- Holds the motor and gear train of a robot cleaner's sweeping brush.
- Datum: motor shaft, with the motor's face at z 0; the train runs along x, gears on the +z side.
- Motor: 32 mm can, boss 6.4 mm across and 1.2 mm high, M2.5 threads at y ±12.5; screw heads are 5 mm across.
- Two gears turn on fixed 2 mm pins at x 12 and 27, with outer radii of 9.4 and 11.2 mm. The output gear at x 44.4 has a radius of 13.6 mm and a 5.8 mm journal that ends at z 0.
- The gears need z 2.65 to 11.45.
- A 2.5 mm cover closes the train at z 11.6; the robot's floor lies against its far side. A locating lip on the cover reaches 0.45 mm into the case, 1.65 to 2.85 mm inside the outline.
- Three posts on that floor end at z 2.5, at (23.4, 20.5), (−4.6, 20.5) and (5.4, −20.5), for 2.9 mm screws.
- Peak output torque 0.15 N m. Dust and hair. 200,000 a year.

Shaft distances decide how the gears mesh, so one piece holds motor, pins and one end of the output shaft. Glass-filled nylon keeps these centres stiff, and moulding makes every seat in one shot.

The case is a tray with a 2.5 mm floor and 1.5 mm walls. Its outline tapers from a 17 mm radius at the motor to 15.6 mm at the output. That keeps the motor's screw heads inside and leaves about 0.4 mm round the largest gear.

The pins press into blind holes of 1.98 mm, 1.5 mm deep, so they can't work through to the motor. The floor is sunk to 2 mm under the motor's screws. The output journal turns directly in a 6 mm hole.

Three ears reach over the posts. Their screws hold the case down and shut the cover in between its rim and the robot's floor, so the cover needs no screws. With a plain rim, though, the ears would meet the posts just as the rim meets the cover, so nothing would press on the cover, and a tenth of a millimetre in moulding would let it rattle. So the rim has three pointed crush ribs 0.2 mm high, one beside each ear, for the screws to flatten. With that tenth lost, they are still squeezed by 0.1 mm. The walls are drafted from the motor's face, where the mould parts.

The part in OpenSCAD (millimetres):

```openscad
// Side gear case.

$fn = 180;

DRAFT = 0.6;  // degrees
PIN_PRESS = 0.02;
CLEAR = 3.2;
ARM_R = 17;
STAGES = [[0.5, 12, 36], [0.6, 14, 36], [0.6, 14, 44], [0.8, 12, 32]];  // module, pinion, wheel; the brush uses the first three, 24.2 to 1
CASE_T = 2.5;
CASE_H = 11.6;
PIN_D = 2;
MOTOR_SEAT = 2;
CRUSH_W = 0.3;  // ribs on the rim that the screws flatten against the cover
CRUSH_H = 0.2;
SIDE_SCREWS = [[21, 20.5], [49, 20.5], [39, -20.5]];  // from the brush's axis, with x toward the motor

END_R = 15.6;
WALL = 1.5;
BOSS_D = 6.4;
MOTOR_SCREWS = 12.5;
SCREW_D = 2.5;
EAR_W = 7;
BRUSH_HOLE_D = 6;
eps = 0.01;

// Distance of a shaft of a train in line from the motor's.
function axis_of(k) =
    k == 0 ? 0 : axis_of(k - 1) + STAGES[k - 1][0] * (STAGES[k - 1][1] + STAGES[k - 1][2]) / 2;

SHAFTS = [for (k = [0:len(STAGES)]) axis_of(k)];
SIDE_L = SHAFTS[3];
side_ears = [for (s = SIDE_SCREWS) [SIDE_L - s[0], s[1]]];

module discs(points, d, z0, z1) {
    for (p = points)
        translate([p[0], p[1], z0])
            cylinder(h = z1 - z0, d = d);
}

module slot(a, b, width) {
    hull()
        for (p = [a, b])
            translate(p) circle(d = width);
}

// Outline round the motor's and the brush's axes.
module side_outline(inset = 0) {
    hull() {
        circle(ARM_R - inset);
        translate([SIDE_L, 0]) circle(END_R - inset);
    }
}

// The same outline with drafted sides, from one inset at the bottom to another at the top.
module side_body(h, bottom, top) {
    hull() {
        cylinder(h = h, r1 = ARM_R - bottom, r2 = ARM_R - top);
        translate([SIDE_L, 0, 0])
            cylinder(h = h, r1 = END_R - bottom, r2 = END_R - top);
    }
}

module room() {
    depth = CASE_H - CASE_T;
    translate([0, 0, CASE_T])
        side_body(depth + eps, WALL + depth * tan(DRAFT), WALL - eps * tan(DRAFT));
}

// Pointed rib across the rim, beside the ear at x, y.
module crush_rib(x, y) {
    intersection() {
        translate([0, y > 0 ? 20 : 0, 0])
            rotate([90, 0, 0])
                linear_extrude(20)
                    polygon([
                        [x - CRUSH_W / 2, CASE_H - 0.1],
                        [x + CRUSH_W / 2, CASE_H - 0.1],
                        [x + CRUSH_W / 2, CASE_H],
                        [x, CASE_H + CRUSH_H],
                        [x - CRUSH_W / 2, CASE_H]
                    ]);
        translate([0, 0, CASE_H - 1])
            linear_extrude(2)
                difference() {
                    side_outline(0.2);
                    side_outline(1.4);
                }
    }
}

module side_gear_case() {
    motor_screws = [for (s = [1, -1]) [0, s * MOTOR_SCREWS]];

    difference() {
        union() {
            side_body(CASE_H, 0, CASE_H * tan(DRAFT));
            linear_extrude(CASE_T)
                for (p = side_ears)
                    slot([p[0], sign(p[1]) * (ARM_R + 1.8)], p, EAR_W);
        }
        room();

        // pin holes
        discs([for (k = [1, 2]) [SHAFTS[k], 0]], PIN_D - PIN_PRESS, 1, CASE_T + eps);

        // the motor's seat
        discs([[0, 0]], BOSS_D + 0.1, -eps, CASE_T + eps);
        discs(motor_screws, SCREW_D + 0.3, -eps, CASE_T + eps);
        discs(motor_screws, 2 * SCREW_D + 0.3, MOTOR_SEAT, CASE_T + eps);

        discs(side_ears, CLEAR, -eps, CASE_T + eps);
        discs([[SIDE_L, 0]], BRUSH_HOLE_D, -eps, CASE_T + eps);
    }

    for (p = side_ears)
        crush_rib(p[0], p[1]);
}

side_gear_case();
```
